A seat for the steering servo on top of a model car's front axle. Datum: the axle's centre, x rearward, y sideways, z up.

- Axle: flat top at z 7.3, from x −4 to 7.9 and y ±8.3, with M1.6 threads at x 4.7, y ±6.4. The screw heads are 3 mm across.
- Servo: lies flat, 16 mm along x (from −13.1 to 2.9), 20 mm along y and 8.2 mm high. Its underside is at z 8.9, on peelable tape 0.2 mm thick.
- The servo's cut-back lugs are 1 mm thick at x −9.4 and reach y ±10.5.
- Steering pushes sideways with 7 N, about 6 mm below the servo's underside, and with up to 12 N, closer to it, at full lock.
- The seat rises between frame rails whose inner faces are at y ±13.5.
- The servo must come out without damage.
- 300 a year.

Tape holds a servo down well but creeps under a steady side load. The plate therefore takes the steering force on metal and leaves the tape only the lift: 7 N × 6 mm, over the 10 mm from the edge on which the servo tips to the middle of the tape, is about 4 N.

- Two ribs, 1.4 mm high and 0.9 mm thick, stand 0.1 mm off the servo's sides.
- Notches 1.2 mm wide in the ribs take the lugs, which stops the servo sliding fore and aft.
- The floor is 1.4 mm thick, which with the tape brings the servo to z 8.9. It runs from x −13.1, level with the servo's front, to x 7.
- The two screws sit behind the servo, with 0.3 mm between its back and their heads.
- At 22 mm overall the plate leaves 2.5 mm to each rail for the axle's sideways movement.

It is milled from 6061-T6, ribs and floor in one.

The part in build123d (millimetres):

```python
"""Servo plate. The servo lies on tape between two ribs, which take the steering force; the stubs of its lugs key into their notches."""

from build123d import *

M16_CLEAR = 1.8
BOWL = (16.6, 14.6)
PLATE_T, PLATE_HALF, PLATE_SPAN, PLATE_SCREW = 1.4, 11, (-13.1, 7), (4.7, 6.4)
SEAT_RIB = 1.4
SEAT_PLAY = 0.1
SERVO = (16, 20, 8.2)
SERVO_LUG_X = -9.4
SERVO_LUG_T = 1
CUT = Mode.SUBTRACT


def level(z):
    """Sketch in x and y; extrudes toward +z."""
    return Plane.XY.offset(z)


def outline(*corners):
    """A sketch through corners (u, v), or (u, v, radius) where one is rounded."""
    if sum(a[0] * b[1] - a[1] * b[0] for a, b in zip(corners, corners[1:] + corners[:1])) < 0:
        corners = corners[::-1]
    with BuildSketch() as sketch:
        Polygon(*[c[:2] for c in corners], align=None)
        for c in corners:
            if len(c) > 2:
                fillet(sketch.vertices().sort_by_distance((c[0], c[1], 0))[0], c[2])
    return sketch.sketch


def circles(d, *centres):
    with BuildSketch() as sketch:
        with Locations(*centres or [(0, 0)]):
            Circle(d / 2)
    return sketch.sketch


def block(u0, u1, v0, v1, r=None):
    return outline(*[(u, v, r) if r else (u, v) for u, v in ((u0, v0), (u1, v0), (u1, v1), (u0, v1))])


def holes(plane, centres, d, depth):
    extrude(plane * circles(d, *centres), amount=depth, mode=CUT)


z, notch = BOWL[1] / 2, SERVO_LUG_T / 2 + SEAT_PLAY
with BuildPart() as plate:
    extrude(level(z) * block(*PLATE_SPAN, -PLATE_HALF, PLATE_HALF, 0.4), amount=PLATE_T + SEAT_RIB)
    extrude(level(z + PLATE_T) * block(*PLATE_SPAN, -SERVO[1] / 2 - SEAT_PLAY, SERVO[1] / 2 + SEAT_PLAY), amount=SEAT_RIB, mode=CUT)
    extrude(level(z + PLATE_T) * block(SERVO_LUG_X - notch, SERVO_LUG_X + notch, -PLATE_HALF, PLATE_HALF), amount=SEAT_RIB, mode=CUT)
    holes(level(z), [(PLATE_SCREW[0], k * PLATE_SCREW[1]) for k in (-1, 1)], M16_CLEAR, PLATE_T)

result = plate.part
```
